At the end of a sliding 18 mm bar, an upright plate with a cutting head must be held square and be able to drop by 27 mm. Take the bar's axis and this part's middle as datum. The bar enters from the left and ends 14 mm past the middle, with a flat on its front, 8 mm from the axis. The plate's face lies 15 mm behind the axis. Its two M6 screws sit 12.5 mm below the axis, at x = −6 and 10, in slots. Two 4 mm dowels stand 3 mm out of the plate at x = 2, at 9 and 17 mm above the axis when raised. The head twists the joint with 10 N m. It gets wet, and 40 are needed yearly.

The part turns a round bar into a flat, square face. I mill it from an S235 block, 32 x 34 x 40 mm, and paint it; loads are small and threads in steel last. The bore, the groove and the threads are masked, and oiled against the wet: a coat of 0.05 mm on each wall would shut out the bar and the dowels, which have only 0.04 mm of play.

An 18 mm bore takes the bar. Two M5 screws from the front press on its flat, 19 mm apart, through 10 mm of thread. The flat carries the twist, so the plate can't turn about the bar.

The plate's screws sit in slots and can't square it, so a groove 4.04 wide and 3.5 deep runs down the rear face for the dowels. The height follows from the drop: the upper dowel starts at 17 mm and the lower one ends at −18. With 20 mm above and below the axis, both centres stay in the groove at either end. The M6 threads are 9 mm deep and run in below the bore. All outer edges are broken by 1 mm.

The part in FreeCAD (millimetres):

```python
"""End block."""

import FreeCAD as App
import Part
from FreeCAD import Vector

PLAY = 0.04  # running and sliding fits, off the shaft
EDGE = 0.5  # lead-in chamfers
PITCH = {4: 0.7, 5: 0.8, 6: 1, 8: 1.25, 10: 1.5, 12: 1.75, 16: 2}
BAR_D = 18
BLOCK_ENDS = (157, 189)
BLOCK_Y = (-19, 15)
BLOCK_H = 40
BLOCK_EDGE = 1
BLOCK_SETS = (163, 182)
BLOCK_SCREWS, BLOCK_TAP = ((167, -12.5), (183, -12.5)), (6, 9)
DOWEL = (4, 10, 3)
DOWEL_X = 175
DOWEL_GROOVE = 3.5


def tap_drill(m, pitch=None):
    return round(m - (pitch or PITCH[m]) + 0.01, 1)


def drill_depth(m, depth):
    return round(depth + 3 * PITCH[m], 1)


def sink(shape, origin, normal, d, depth):
    """Cuts a round hole down from a plane."""
    return shape.cut(Part.makeCylinder(d / 2, depth, origin, -normal))


def seat(shape, origin, normal, d, depth):
    """Cuts a fitting bore with its lead-in."""
    shape = sink(shape, origin, normal, d, depth)
    return shape.cut(Part.makeCone(d / 2 + EDGE, d / 2 - EDGE, 2 * EDGE, origin, -normal))


def tapped(shape, origin, normal, m, depth):
    """Cuts a blind thread and its drilled hole down from a plane."""
    shape = sink(shape, origin, normal, m, depth)
    return sink(shape, origin, normal, tap_drill(m), drill_depth(m, depth))


BLOCK_X = sum(BLOCK_ENDS) / 2

length = BLOCK_ENDS[1] - BLOCK_ENDS[0]
block = Part.makeBox(
    length, BLOCK_Y[1] - BLOCK_Y[0], BLOCK_H,
    Vector(-length / 2, BLOCK_Y[0], -BLOCK_H / 2),
)
# the long edges, then the outlines of both end faces
block = block.makeChamfer(BLOCK_EDGE, [e for e in block.Edges if abs(e.CenterOfMass.x) < 0.001 and e.BoundBox.XLength > 1])
block = block.makeChamfer(BLOCK_EDGE, [e for e in block.Edges if abs(abs(e.CenterOfMass.x) - length / 2) < 0.001])

block = seat(block, Vector(BLOCK_ENDS[0] - BLOCK_X, 0, 0), Vector(-1, 0, 0), BAR_D, 100)
for x in BLOCK_SETS:
    block = sink(block, Vector(x - BLOCK_X, BLOCK_Y[0], 0), Vector(0, -1, 0), 5, -BLOCK_Y[0])
for x, z in BLOCK_SCREWS:
    block = tapped(block, Vector(x - BLOCK_X, BLOCK_Y[1], z), Vector(0, 1, 0), *BLOCK_TAP)

groove_w = DOWEL[0] + PLAY
block = block.cut(Part.makeBox(
    groove_w, 2 * DOWEL_GROOVE, 2 * BLOCK_H,
    Vector(DOWEL_X - BLOCK_X - groove_w / 2, BLOCK_Y[1] - DOWEL_GROOVE, -BLOCK_H),
))

result = block.removeSplitter()
Part.show(result)
```
